- Frame of a marker lift in a drawing robot. Datum: table z 0, axle middle x, y 0, nose toward −y.
- Hangs from three 5.8 mm bosses facing down at z 53.5: (±18.6, −37), (0, 38.5); 2.9 mm screws.
- Pivot pin 3 × 30 mm along x at y −45, z 28.5. On it rocks a hub 23.6 mm long and 6.6 mm across, which must stay free endways.
- The hub's marker sleeve, 14.2 mm across, leans forward and swings 8.5° between the walls and up through the frame.
- Spring 4.6 mm across at y −4.5, from z 41.5 to 51.5 with the marker raised. Inside it a pip on the sleeve then reaches z 43.5. Upward swing must end 0.5° past the raised position.
- Servo: body 22.8 × 12.2 mm, centred at y 17.3, output down at y 12, screws 27.8 mm apart, ears' lower face at z 53.5.
- Cam cover below: top z 30.1, 2 mm screws at (±15, 4), each in a socket 4.4 mm across and 0.8 mm deep that takes a post's end. On the cover turns a cam 21.4 mm across, at y 12.
- A thumb on the marker puts 31 N down on the cover and 28 N on the pin.
- Motors stand beyond x ±27.5. Yearly: 20,000.

Pivot, servo and cam cover must keep their places under a thumb's push, so one ABS moulding holds all three. A 2 mm deck carries the servo and three widely spaced feet. Two 1.7 mm walls hang from it, joined by a front wall that ends above the hub.

Round the pin the walls thicken to 3 mm. One hole is reamed to 3.05 mm and the other to 2.95 mm. The pin slides through the first and is pressed only into the second, so pressing cannot draw the walls onto the hub. The walls stand 24.0 mm apart at the pin, which leaves the hub about 0.35 mm of end play after draft.

Two long posts reach from the deck to the cover's screws and carry its 31 N. A slot 15 mm wide passes the sleeve with 0.4 mm on each side, and its edges back it against a sideways knock. A tapered pin under the deck centres the spring, and its tip is the upper stop.

The part in CadQuery (millimetres):

```python
"""Pen guide. A deck on three feet, with two walls that carry the pivot pin and the cam's cover."""

import math
import cadquery as cq

DRAFT = 1
WALL = 2
RIB = 1.2
GAP = 0.2  # between mouldings
BOSS_D = 5.8
CLEAR_D = 3.2
SMALL_BOSS_D, SMALL_PILOT_D, SMALL_CLEAR_D = 4.2, 1.6, 2.2  # for 2.0 thread-forming screws
SEAT_T = 2
SPIGOT_DEEP = 1
PIVOT_Y, PIVOT_Z, PIVOT_D, PIVOT_L, PIVOT_PRESS, PIVOT_PLAY = -45, 28.5, 3, 30, 0.05, 0.05  # ISO 2338 pin in reamed holes
OVERLIFT = 0.5
SLEEVE_R = 7.1
ROCKER_HUB_D = 6.6
ROCKER_HUB_L = 23.6
TOE_Z = 36.5
TOE_H = 5
SPRING_Y = -4.5
SPRING_D = 4.6
SPRING_L = 10
SPRING_PIP = 2
GUIDE_Z = TOE_Z + TOE_H + SPRING_L  # under the guide's deck
GUIDE_W, GUIDE_WALL, GUIDE_FRONT, GUIDE_REAR, GUIDE_LOW, GUIDE_DRAFT = ROCKER_HUB_L + 2 * GAP, 1.7, -49.3, 32, 24.6, 0.6
GUIDE_SLOT_Y, GUIDE_SLOT = -27, (2 * SLEEVE_R + 0.8, 26.5)  # its sides back the sleeve against a knock
FEET, FOOT_D = [(x, y, GUIDE_Z + SEAT_T) for x, y in ((-18.6, -37), (18.6, -37), (0, 38.5))], 9.4  # x, y, z of the shell's bosses
CAM_Y = 12
CAM_R = 10.7
COVER_TOP = 30.1
COVER_SPIGOT = 0.8
COVER_SCREWS = [(side * 15, 4) for side in (-1, 1)]
SERVO_L = 22.8
SERVO_W = 12.2
SERVO_AXIS = 6.1
SERVO_PITCH = 27.8
SERVO_MID = SERVO_L / 2 - SERVO_AXIS
SERVO_SCREWS, SERVO_BOSS_H = [(0, CAM_Y + SERVO_MID + side * SERVO_PITCH / 2) for side in (-1, 1)], 4.5
PIVOT = (0, PIVOT_Y, PIVOT_Z)


def tan(degrees):
    return math.tan(math.radians(degrees))


def turned(outline):
    """A solid of revolution about z through (radius, z) points."""
    return cq.Workplane("XZ").polyline(outline).close().revolve(360, (0, 0, 0), (0, 1, 0))


def block(width, length, z0, z1, radius=0.0, draft=DRAFT):
    """A drafted block that is width x length at z0 and narrows toward z1."""
    sections = []
    for z in (z0, z1):
        less = abs(z - z0) * tan(draft)
        section = cq.Sketch().rect(width - 2 * less, length - 2 * less)
        if radius:
            section = section.vertices().fillet(radius - less).reset()
        sections.append(section.moved(cq.Location(cq.Vector(0, 0, z))))
    return cq.Workplane("XY").placeSketch(*sections).loft(ruled=True)


def post(diameter, z0, z1, draft=DRAFT):
    """A round boss or pin of that diameter at z0, which widens toward z1."""
    return turned([(0, z0), (diameter / 2, z0), (diameter / 2 + abs(z1 - z0) * tan(draft), z1), (0, z1)])


def pilot_hole(diameter, z0, z1):
    """A cored hole for a thread-forming screw that enters at z0, with its lead-in."""
    lead = math.copysign(0.4, z1 - z0)
    return turned([(0, z0), (diameter / 2 + 0.3, z0), (diameter / 2, z0 + lead), (diameter / 2 - abs(z1 - z0) * tan(0.55), z1), (0, z1)])


def between_walls(grow, front):
    """The room between the guide's walls, or with their thickness its outside. Both are drafted from the deck down."""
    draft, rise = math.copysign(GUIDE_DRAFT, -grow if grow else 1), PIVOT_Z - GUIDE_LOW
    return block(GUIDE_W + 2 * (grow + rise * tan(draft)), 100, GUIDE_LOW, GUIDE_Z, draft=draft).translate((0, front + 50, 0))


def pivot_hole():
    """Drilled and reamed in line. The pin slides through the wall with the lead-in and is pressed into the far one only,
    so that it can't draw the walls onto the sleeve's hub."""
    tight, free, end = (PIVOT_D - PIVOT_PRESS) / 2, (PIVOT_D + PIVOT_PLAY) / 2, PIVOT_L / 2
    hole = turned([(0, -end - 1), (tight, -end - 1), (tight, 0), (free, 0), (free, end - 0.4), (free + 1.4, end + 1), (0, end + 1)])
    return hole.rotate((0, 0, 0), (0, 1, 0), 90).translate(PIVOT)


reamed = True

top, cheek = GUIDE_Z + WALL, PIVOT_Y + 4
guide = between_walls(GUIDE_WALL, GUIDE_FRONT)
guide = guide.union(  # thicker where the pin is pressed in
    block(PIVOT_L, cheek - GUIDE_FRONT, GUIDE_LOW, GUIDE_Z, draft=-GUIDE_DRAFT).translate((0, (GUIDE_FRONT + cheek) / 2, 0))
)
guide = guide.cut(between_walls(0, GUIDE_FRONT + GUIDE_WALL))
guide = guide.cut(  # the front wall ends above the sleeve's hub
    block(GUIDE_W + 2 * (PIVOT_Z - GUIDE_LOW) * tan(GUIDE_DRAFT), 10, GUIDE_LOW, PIVOT_Z + ROCKER_HUB_D / 2 + 1, draft=GUIDE_DRAFT)
    .translate((0, GUIDE_FRONT, 0))
)
profile = [(GUIDE_FRONT - 1, GUIDE_LOW), (cheek + 1, GUIDE_LOW), (cheek + 12, COVER_TOP), (CAM_Y + CAM_R, COVER_TOP), (GUIDE_REAR, GUIDE_Z),
           (GUIDE_FRONT - 1, GUIDE_Z)]
guide = guide.intersect(cq.Workplane("YZ").polyline(profile).close().extrude(PIVOT_L, both=True))

(foot_x, foot_y, _), rear_y = FEET[1], FEET[2][1]
deck = cq.Workplane("XY", origin=(0, 0, GUIDE_Z))
edge, front = PIVOT_L / 2 + 0.4, GUIDE_FRONT - 0.4
half = [(edge, front), (edge, cheek - 3), (foot_x + 2, foot_y - 3.5), (foot_x + 3, foot_y + 3), (edge - 1, foot_y + 13), (edge - 1, GUIDE_REAR), (3, rear_y + 3)]
guide = guide.union(deck.polyline(half + [(-x, y) for x, y in half[::-1]]).close().extrude(WALL))
for x, y, z in FEET:  # a ring round each hole takes the shell's boss
    guide = (
        guide.union(deck.moveTo(x, y).circle(FOOT_D / 2).extrude(WALL))
        .union(post(FOOT_D - 0.6, z + SPIGOT_DEEP, z).translate((x, y, 0)))
        .cut(post(BOSS_D + GAP, z, z + SPIGOT_DEEP, 12).translate((x, y, 0)))
        .cut(post(CLEAR_D, GUIDE_Z, z, 0).translate((x, y, 0)))
    )
for side in (-1, 1):  # a gusset beside each front foot
    gusset = block(20, RIB + 0.4, GUIDE_Z, GUIDE_Z - 10, draft=GUIDE_DRAFT).intersect(
        cq.Workplane("XZ").polyline([(0, GUIDE_Z - 10), (side * 7, GUIDE_Z), (0, GUIDE_Z)]).close().extrude(2, both=True)
    )
    guide = guide.union(gusset.translate((side * (GUIDE_W / 2 + 1), foot_y + 4.2, 0)))
seat = COVER_TOP - COVER_SPIGOT
for x, y in COVER_SCREWS:
    guide = (
        guide.union(post(SMALL_BOSS_D, seat, top, GUIDE_DRAFT).translate((x, y, 0)))
        .cut(pilot_hole(SMALL_PILOT_D, seat, seat + 8).translate((x, y, 0)))
        .cut(post(SMALL_CLEAR_D, seat + 9.5, top, GUIDE_DRAFT).translate((x, y, 0)))
    )
for x, y in SERVO_SCREWS:
    guide = (
        guide.union(post(SMALL_BOSS_D, GUIDE_Z - SERVO_BOSS_H, GUIDE_Z).translate((x, y, 0)))
        .cut(pilot_hole(SMALL_PILOT_D, top, GUIDE_Z - SERVO_BOSS_H).translate((x, y, 0)))
    )
guide = guide.cut(
    block(SERVO_W + 0.5, SERVO_L + 0.5, GUIDE_Z - SERVO_BOSS_H, top, 0.8, -GUIDE_DRAFT).translate((0, CAM_Y + SERVO_MID, 0))
)
guide = guide.union(  # the spring drops over this pin, whose tip is the pen's upper stop
    post(SPRING_D - 2.4, TOE_Z + TOE_H + SPRING_PIP + (SPRING_Y - PIVOT_Y) * tan(OVERLIFT), GUIDE_Z, 4).translate((0, SPRING_Y, 0))
)
guide = guide.cut(deck.center(0, GUIDE_SLOT_Y).slot2D(*GUIDE_SLOT[::-1], 90).extrude(WALL))
if reamed:
    guide = guide.cut(pivot_hole())

result = guide
```
